- Insulating core of a small motor's commutator: it carries three copper segments at 12,300 rpm.
- Datum: the rear end of the rotor's insulator tube; distances run rearward.
- Shaft: 1.5 mm, with a straight knurl of 1.6 mm over the first 2.45 mm.
- The tube, 2.8 mm across, has a slot 0.75 wide and 0.6 deep in line with a rotor tooth. The segments' centres must stand 30 degrees anticlockwise from the teeth, seen from the front.
- Segments: 3.2 mm inside and 3.6 outside, from 0.8 to 4.8 mm, with gaps of 0.36 mm between them. Their solder tags point outward at 0.8 mm.
- A retaining ring, bore 3.57 mm, sits from 1.2 to 2.0 mm; the brushes run from 2.65 mm on.
- A thrust washer waits at 4.9 mm.
- Wires are soldered to the tags at about 260 °C. 200,000 a year.

Soldering happens a fraction of a millimetre from this part, so the plastic must keep its shape near 260 °C. Glass-filled PPS does, and it moulds the small details in one shot.

The barrel is 3.2 mm across, with a wall of about 0.8 mm round the shaft. A flange, 5 mm by 0.8, backs the solder tags. Three ribs, 0.28 mm wide, keep the segments apart. They rise to the segments' surface, so the ring grips them too, and end at 2.0 mm, short of the brushes.

A dog 0.7 mm wide and 0.5 deep drops into the tube's slot and sets the 30 degrees without a gauge. The bore is nominally 1.57 mm and held between 1.525 and 1.59. Even the widest is smaller than the knurl, so the hub can't come out loose.

The part in FreeCAD (millimetres):

```python
"""Commutator hub."""

import FreeCAD as App
import Part
from FreeCAD import Vector

ROTOR_END_PLAY = 0.15
TIGHT = 0.03
CAN_L = 27
WALL = 0.5
BOSS_H = 1.7
STAKE_DEEP = 0.3
END_PLATE_Z = -CAN_L + 2 * STAKE_DEEP + WALL  # its inner face
BEARING_L = 2
FRONT_BEARING_Z = BOSS_H - WALL - BEARING_L
REAR_BEARING_Z = END_PLATE_Z - BOSS_H
KNURL_D = 1.6
WASHER_T = 0.2
POLES = 3
SHEET_T, SHEETS = 0.5, 28
CORE_L = SHEET_T * SHEETS
STAR_T, TUBE_D, TUBE_L = 0.6, 2.8, 2
DOG_W, DOG_L = 0.7, 0.5  # clocks the commutator to the teeth
CORE_TOP_Z = FRONT_BEARING_Z - ROTOR_END_PLAY - WASHER_T - TUBE_L - STAR_T
CORE_Z = CORE_TOP_Z - CORE_L
COMMUTATOR_Z = CORE_Z - STAR_T - TUBE_L
COMMUTATOR_D = 3.6
SEGMENT_T = 0.2
BARREL_D = COMMUTATOR_D - 2 * SEGMENT_T
FLANGE_D, FLANGE_T, RIB_W = 5, 0.8, 0.28
COMMUTATOR_L = COMMUTATOR_Z - (REAR_BEARING_Z + BEARING_L + ROTOR_END_PLAY + WASHER_T)
TAG_BEND = 0.2
TAG_AT = 30
RING_T = 0.8

flange = Part.makeCylinder(FLANGE_D / 2, FLANGE_T)
barrel = Part.makeCylinder(BARREL_D / 2, COMMUTATOR_L)

# ribs that part the segments and take the retaining ring
rib_h = FLANGE_T + SEGMENT_T + TAG_BEND + RING_T
rib_round = Part.makeCylinder(COMMUTATOR_D / 2, rib_h)
ribs = []
for i in range(POLES):
    rib = Part.makeBox(COMMUTATOR_D, RIB_W, rib_h, Vector(0, -RIB_W / 2, 0))
    rib = rib.rotated(Vector(0, 0, 0), Vector(0, 0, 1), (180 + 360 * i) / POLES)
    ribs.append(rib.common(rib_round))

dog = Part.makeBox(TUBE_D, DOG_W, DOG_L, Vector(0, -DOG_W / 2, -DOG_L))
dog = dog.rotated(Vector(0, 0, 0), Vector(0, 0, 1), TAG_AT)
dog = dog.common(Part.makeCylinder(TUBE_D / 2, DOG_L, Vector(0, 0, -DOG_L)))

hub = flange.multiFuse([barrel] + ribs + [dog]).removeSplitter()
hole = Part.makeCylinder((KNURL_D - TIGHT) / 2, COMMUTATOR_L + DOG_L + 2, Vector(0, 0, -DOG_L - 1))
hub = hub.cut(hole).removeSplitter()

result = hub
Part.show(result)
```
